- Sweeps dirt from the edge of a robot vacuum into its path, at 180 rpm, while the robot travels at 0.3 m/s.
- Datum: the floor, under the drive shaft's axis; z up.
- Shaft, from above: 7 mm round down to z 21, then 5 mm square down to z 11, with a pilot hole for a 2.2 mm screw in its end.
- Robot's belly: flat at z 10. The shaft stands in a bore 17 mm across, narrowing to 16.6 mm.
- Bristles: nylon tufts 3.8 x 1 mm in section and 40 mm long. Their tips must touch the floor 72 mm from the axis.
- The drive stalls at 0.12 N m when it catches a cable or a chair leg.
- Owners replace it at home. 100,000 a year.

At 180 rpm, three arms pass nine times a second, so the robot moves 33 mm between strokes. I settle on three.

The arms must give way when caught. A stall puts 0.12 / 0.036 = 3.3 N on the end of one arm, which a rubbery TPE arm 5.2 mm wide bends under without breaking. Hub and arms are one moulding, parted along the arms.

Each arm leaves the hub under the belly, 0.8 mm clear of it, and slopes down to z 3.7 to 6.7 at 36 mm radius. There a socket 4 mm deep takes the tuft, so 36 mm of bristle stays free. From a level socket, straight bristles would end 4.7 mm above the floor. So each socket and its side core slope down outward by 8 degrees, turned about the middle of the socket's depth. That lowers the tips by 38 x sin 8° = 5.3 mm, so they press on the floor by 0.6 mm, at 34 + 38 x cos 8° = 72 mm from the axis, and leaves 0.7 mm of wall under the socket's mouth, as at its sides.

The hub is 15 mm across, about 1 mm clear of the bore. A 5.1 mm square socket takes the drive. One screw holds the brush through a 2 mm floor, its head sunk in a recess away from hair and rugs.

The model, in FreeCAD:

```python
"""Side brush."""

import FreeCAD as App
import Part
from FreeCAD import Vector


def turned(profile):
    """A profile of (radius, height) revolved about z."""
    points = [Vector(0, radius, height) for radius, height in profile]
    section = Part.Face(Part.makePolygon(points + points[:1]))
    return section.revolve(Vector(0, 0, 0), Vector(0, 0, 1), 360)


BRUSH_ARM = (36, 5.2)


def make_side_brush():
    p = turned([(1.3, 9), (4, 9), (4.1, 6), (7.4, 6), (7.5, 9), (7.2, 21), (0, 21), (0, 11), (1.3, 11)])
    p = p.cut(Part.makeBox(5.1, 5.1, 10, Vector(-2.55, -2.55, 11)))
    r, z = BRUSH_ARM
    outline = [(6, 9.2), (20, 9), (26, 8.2), (r - 5, z + 1.6), (r, z + 1.5), (r, z - 1.5), (r - 5.5, z - 1.5), (25.5, 5.4), (20, 6.2), (6, 6.4)]
    points = [Vector(x, -2.6, height) for x, height in outline]
    arm = Part.Face(Part.makePolygon(points + points[:1])).extrude(Vector(0, 5.2, 0))
    socket = Part.makeBox(5, 3.8, 1, Vector(-2, -1.9, -0.5))
    socket.rotate(Vector(0, 0, 0), Vector(0, 1, 0), 8)  # slopes down outward, so that straight bristles reach the floor
    socket.translate(Vector(r - 2, 0, z))
    arm = arm.cut(socket)
    arms = [arm.rotated(Vector(0, 0, 0), Vector(0, 0, 1), angle) for angle in (0, 120, 240)]
    return p.multiFuse(arms).removeSplitter()


result = make_side_brush()
Part.show(result)
```
